On an underwater instrument frame, square U-bolts clamp other parts across slotted steel channels. The channels lie on their side, and the clamping would fold their flanges together. This part prevents that.

- Channel, measured from the outside of its web: 41 mm deep, 2.5 mm thick, 36 mm between the flanges, inside corner radius 1.5 mm. The opening is 22 mm wide, and its lips turn back inward by 7.5 mm.
- U-bolt: 8 mm rod, legs 50 mm apart, square to the flanges. One leg passes in front of the opening, 45.5 mm from the web's outside.
- Squeeze: 5 kN a leg, 10 kN in all. Each flange may close by 0.2 mm at most.
- It goes in from the channel's end and must not wander along it once the U-bolt is in.
- Sea water. 20 a year.

The part is a strut between two flanges, plus something that ties it to the U-bolt. I mill both in one piece from square bar of mild steel and galvanise it like the channel.

The body is 35.7 mm high in the 36 mm space. The zinc takes about half of that play, so the flanges close well under 0.2 mm each before they bear. It is 40 mm long and 29.2 mm deep; 10 kN on the 34 × 29.2 mm flat is 10 MPa. It starts 4 mm from the web's outside, clear of the corner radius, and stops 0.3 mm short of the turned-in lips.

A nose, 18 mm wide and 21 mm high, reaches out through the 22 mm opening. A 9 mm hole in it, 45.5 mm from the web's outside, takes the U-bolt's leg. That leg holds the block in place without a screw of its own. Beside the hole 4.5 mm of steel remain on each side, enough for a part that only locates.

CAD program (CadQuery, mm):

```python
"""Channel block."""

import cadquery as cq

CLEARANCE = {3: 3.4, 4: 4.5, 5: 5.5, 6: 6.6, 8: 9, 10: 11}
STRUT, STRUT_T, STRUT_OPENING, STRUT_CORNER, STRUT_RETURN = 41, 2.5, 22, 4, 7.5
U_ROD = 8
U_SPAN = 50
BLOCK_L, BLOCK_PLAY, BLOCK_NOSE_W, BLOCK_R = 40, 0.3, 18, 3  # a block in the cross channel bears the squeeze of each U-bolt
BLOCK_BACK, BLOCK_FRONT, BLOCK_EYE = STRUT_CORNER, STRUT - STRUT_RETURN - BLOCK_PLAY, (STRUT + U_SPAN) / 2  # from the outside of the channel's web
BLOCK_TIP = BLOCK_EYE + BLOCK_NOSE_W / 2
BLOCK_BODY, BLOCK_NOSE = (BLOCK_L, STRUT - 2 * STRUT_T - BLOCK_PLAY), (BLOCK_NOSE_W, STRUT_OPENING - 1)


def make_channel_block():
    """It stands between a channel's flanges, which close on it. Its nose reaches out between the lips, and the U-bolt's leg through it keeps it in place."""
    back = cq.Workplane("XY", origin=(0, 0, BLOCK_BACK))
    body = back.rect(*BLOCK_BODY).extrude(BLOCK_FRONT - BLOCK_BACK).edges("|Z").fillet(BLOCK_R)
    nose = back.rect(*BLOCK_NOSE).extrude(BLOCK_TIP - BLOCK_BACK).edges("|Z").fillet(BLOCK_R)
    eye = cq.Workplane("XZ", origin=(0, 0, BLOCK_EYE)).circle(CLEARANCE[U_ROD] / 2).extrude(STRUT, both=True)
    return body.union(nose).cut(eye)


result = make_channel_block()
```
